The camera of a racing quadcopter sits between two upright plates, which meet a gate before the lens does. Design one plate that serves both sides, 400 a year.

Datum: x forward from the craft's middle, z up from the floor, in mm. The deck's top is at z = 10 and the roof's underside at z = 42; both are 2 mm thick and are drawn together by 32 mm posts. The plate must be nipped between them without screws. The deck has slots 3.2 wide for feet at x 50.5 to 55.5 and 62 to 70. The roof has one for x 47.3 to 52.7, and one from x = 55.3 that is open to the front.

The camera tilts about (58.5, 28). Its holder has a 9.6 mm round plug that passes through the plate, and two M2 screws 8 mm either side of the pivot, on a line leaning 22° back from vertical. A post ends at x = 46.4. A bumper begins at x = 76.5 low down, and it also lies against the deck's underside, below the slots, so the feet must not come through.

Being nipped sets the height: the shoulders stand 32.1 mm apart, 0.05 mm more than the posts at each end, so the plates close on this piece first. Tabs below and above fit the slots and stop it sliding.

I mill it from 7075, 3 mm thick. It has to stay straight after a knock, and M2 threads cut in it hold where threads in a print would strip. Everything is cut through a flat profile, so the same plate fits left and right.

A milling cutter leaves a radius at the foot of each tab, and that would hold the shoulder off its plate. Round reliefs of 0.85 mm radius clear those corners. The tabs' ends are eased by 0.3 to 0.4 mm to find their slots.

The plug's hole is 10 mm, with 0.2 mm of play all round, and 2 mm of metal remains between it and each screw. A curved slot runs behind the front edge, which has four teeth. The rear edge clears the post by 0.3 mm.

The model, in FreeCAD:

```python
"""Cage side. Drawn flat: the sketch's y is the height. The top plate bears on the flat shoulder between its tab and its arch."""

import math
import FreeCAD as App
import Part
from FreeCAD import Vector

ARM_Z, ARM_T, PLATE_T, BAY_H = 4, 4, 2, 32
ARM_TOP = ARM_Z + ARM_T
DECK_TOP = ARM_TOP + PLATE_T
ROOF_Z = DECK_TOP + BAY_H
ROOF_TOP = ROOF_Z + PLATE_T
PROUD = 0.05  # this piece stands so far proud of the posts at each end, so that deck and roof clamp it
PRINT_PLAY = 0.2
CAGE_T = 3
TAB_LEAD = 0.4
TAB_RELIEF = 0.85
TOP_TAB, FOOT_TABS, ARCH_X = (47.3, 52.7), [(50.5, 55.5), (62, 70)], 55.3
CAGE_FLOOR, CAGE_ROOF = DECK_TOP - PROUD, ROOF_Z + PROUD
CAGE_FRONT = [(60, ROOF_TOP + 0.2, 6), (69, 38.5, 22), (73, 30, 0.3), (70.4, 28, 1.6), (74.5, 25.8, 0.3), (71.2, 22.8, 1.9), (75.3, 20.3, 0.3), (71.6, 17.3, 1.9),
              (75.6, 14.6, 0.3), (73, CAGE_FLOOR, 0.5)]
CAGE_BACK = [(48, CAGE_FLOOR, 0.5), (54, 18, 3), (46.7, 32, 10), (46.7, CAGE_ROOF, 0)]
CAGE_SLOT = [(61.6, 38.6, 0.9), (68, 33.5, 14), (70, 22.6, 0.9), (68, 23, 0.9), (65.6, 31.6, 14), (60.6, 37, 0.9)]
PIVOT_X, PIVOT_Z, MOUNT_LEAN, MOUNT_SCREW = 58.5, 28, 22, 8
MOUNT_PLUG = 9.6


def polar(r, angle, about=(0, 0)):
    return about[0] + r * math.cos(math.radians(angle)), about[1] + r * math.sin(math.radians(angle))


def outline(corners):
    """A face from corners (x, y, radius). Two radii that want more than their edge's length share it."""
    points, count = [Vector(x, y, 0) for x, y, _ in corners], len(corners)
    ways = [((points[k - 1] - p).normalize(), (points[(k + 1) % count] - p).normalize()) for k, p in enumerate(points)]
    halves = [a.getAngle(b) / 2 for a, b in ways]
    wants = [c[2] / math.tan(h) for c, h in zip(corners, halves)]
    shares = [min(1, (points[k] - points[k - 1]).Length / max(wants[k] + wants[k - 1], 1e-9)) for k in range(count)]
    cuts = [w * min(shares[k], shares[(k + 1) % count]) for k, w in enumerate(wants)]
    edges = []
    for k, (p, (a, b), h, cut) in enumerate(zip(points, ways, halves, cuts)):
        last = points[k - 1] + ways[k - 1][1] * cuts[k - 1]
        if (p + a * cut - last).Length > 1e-6:
            edges.append(Part.LineSegment(last, p + a * cut).toShape())
        if cut > 1e-6:
            middle = p + (a + b).normalize() * (cut * (1 - math.sin(h)) / math.cos(h))
            edges.append(Part.Arc(p + a * cut, middle, p + b * cut).toShape())
    return Part.Face(Part.Wire(edges))


MOUNT_SCREWS = [polar(way * MOUNT_SCREW, 90 + MOUNT_LEAN, (PIVOT_X, PIVOT_Z)) for way in (1, -1)]

feet = [corner for start, end in reversed(FOOT_TABS) for corner in ((end, CAGE_FLOOR, 0), (end, ARM_TOP + 0.2, TAB_LEAD), (start, ARM_TOP + 0.2, TAB_LEAD), (start, CAGE_FLOOR, 0))]
crown = [(TOP_TAB[0], CAGE_ROOF, 0), (TOP_TAB[0], ROOF_TOP + 0.2, 0.3), (TOP_TAB[1], ROOF_TOP + 0.2, 0.3), (TOP_TAB[1], CAGE_ROOF, 0), (ARCH_X, CAGE_ROOF, 0), (ARCH_X, ROOF_TOP + 0.2, 0.3)]
inset = 0.65 * TAB_RELIEF
reliefs = [(x + way * inset, CAGE_FLOOR - inset) for tab in FOOT_TABS for x, way in zip(tab, (-1, 1))]
reliefs += [(TOP_TAB[0] - inset, CAGE_ROOF + inset), (TOP_TAB[1] + inset, CAGE_ROOF + inset), (ARCH_X, CAGE_ROOF + TAB_RELIEF)]

part = outline(CAGE_FRONT + feet + CAGE_BACK + crown).extrude(Vector(0, 0, CAGE_T))
part = part.cut(outline(CAGE_SLOT).extrude(Vector(0, 0, CAGE_T)))
for x, y in reliefs:
    part = part.cut(Part.makeCylinder(TAB_RELIEF, CAGE_T + 2, Vector(x, y, -1)))
part = part.cut(Part.makeCylinder(MOUNT_PLUG / 2 + PRINT_PLAY, CAGE_T + 2, Vector(PIVOT_X, PIVOT_Z, -1)))
for x, y in MOUNT_SCREWS:
    part = part.cut(Part.makeCylinder(1, CAGE_T + 2, Vector(x, y, -1)))  # M2

result = part.removeSplitter()
Part.show(result)
```
